Behind the 180 °C chamber of a CO2 incubator, this part closes a jacket of still air and keeps the heat from the electrics. 1,000 are needed a year.

Datum: x from the chamber's centreline, seen from the front; z from its axis; y back from the cabinet's front; mm.

- Front face at y = 575, on the ends of side boards (outer faces x = ±294), a roof board (top z = 345) and a floor board (underside z = -412).
- Tubes: 44.45 mm at (140, 120); 6.35 mm at (170, 220) and (-170, 30).
- Probes: 25 mm at (-150, 243); 6 mm at (-75, 160) and (-110, 160).
- Leads, 5 mm: (21, 30), (45, 304), (±239, 0).
- Collars, 50 mm, for tool access: (-5, 100), (190, 0).
- The insulated chamber is lowered in 31 mm behind its final place, past a nut whose face is at y = 656.1.
- Loss at most 65 W through the jacket's 0.33 m², at 155 K.

Thickness is settled from two sides. At 50 mm and 0.06 W/mK the loss would be 0.33 x 0.06 x 155/0.05 = 61 W, within the limit. But while the chamber is lowered in, the rear face would stand at 575 + 50 + 31 = 656 mm, only 0.1 mm short of the nut. This is too tight: fibre board can easily be 1 mm over size, and at 51 mm it would foul the nut by 0.9 mm. So the board is sanded to 48.5 ± 0.5 mm, which leaves at least 1.1 mm at the nut and loses at most 0.33 x 0.06 x 155/0.048 = 64 W, still within the limit.

Ceramic fibre board bears the heat and needs only a saw, a drill and a sander, but its dust harms the lungs: work it under dust extraction and wear an FFP3 mask. The outline of 588 x 757 mm covers the ends of the side, roof and floor boards, so one flat face closes all their rear joints.

Every passage is a plain bore straight through, because the board slides on from behind over tubes and leads that are already there. The bores stay close to keep the jacket's air in: 45 mm round the large tube, 26 mm round the large probe, 7.5 mm round the small tubes and probes, and 6 mm for leads. The two 50 mm bores fit the collars and let a tool through.

CAD program (build123d, mm):

```python
"""Back insulation.

x is the brief's x and y is the brief's z; z runs forward from the brief's y = 625, and the rear face lies at z = 1.5.
"""

from build123d import *

CW = 470
CH = 600
PORT = (140, 120)
VENT = (170, 220)
GAS = (-170, 30)
PROBES = [(-75, 160), (-110, 160)]
CO2_PROBE = (-150, 243)
CUT_OUT = (-5, 100)
LINER_EARTH = (190, 0)
WOOL = 50
BACK_WOOL = 48.5  # sanded to within 0.5: a 50 mm board could foul the nut as the chamber is lowered in
WOOL_THIN = 38
JACKET_X = 244
JACKET_TOP = 307
JACKET_LOW = -374
LEAD_HOLE = 6
WELL = 50
CEILING_LEAD = 45
BACK_LEAD = (21, 30)


def block(x, y, z, mode=Mode.ADD):
    with Locations((x[0], y[0], z[0])):
        Box(x[1] - x[0], y[1] - y[0], z[1] - z[0], align=Align.MIN, mode=mode)


def mid(length):
    return -length / 2, length / 2


def holes(places, d, depth=4):
    with Locations(*places):
        Cylinder(d / 2, 2 * depth, mode=Mode.SUBTRACT)


with BuildPart() as p:
    block(mid(2 * (JACKET_X + WOOL)), (JACKET_LOW - WOOL_THIN, JACKET_TOP + WOOL_THIN), (WOOL - BACK_WOOL, WOOL))
    holes([BACK_LEAD, (CEILING_LEAD, CH / 2 + 4), (CW / 2 + 4, 0), (-CW / 2 - 4, 0)], LEAD_HOLE, WOOL)
    for places, d in (([VENT, GAS, *PROBES], 7.5), ([PORT], 45), ([CO2_PROBE], 26), ([CUT_OUT, LINER_EARTH], WELL)):
        holes(places, d, WOOL)

result = p.part
```
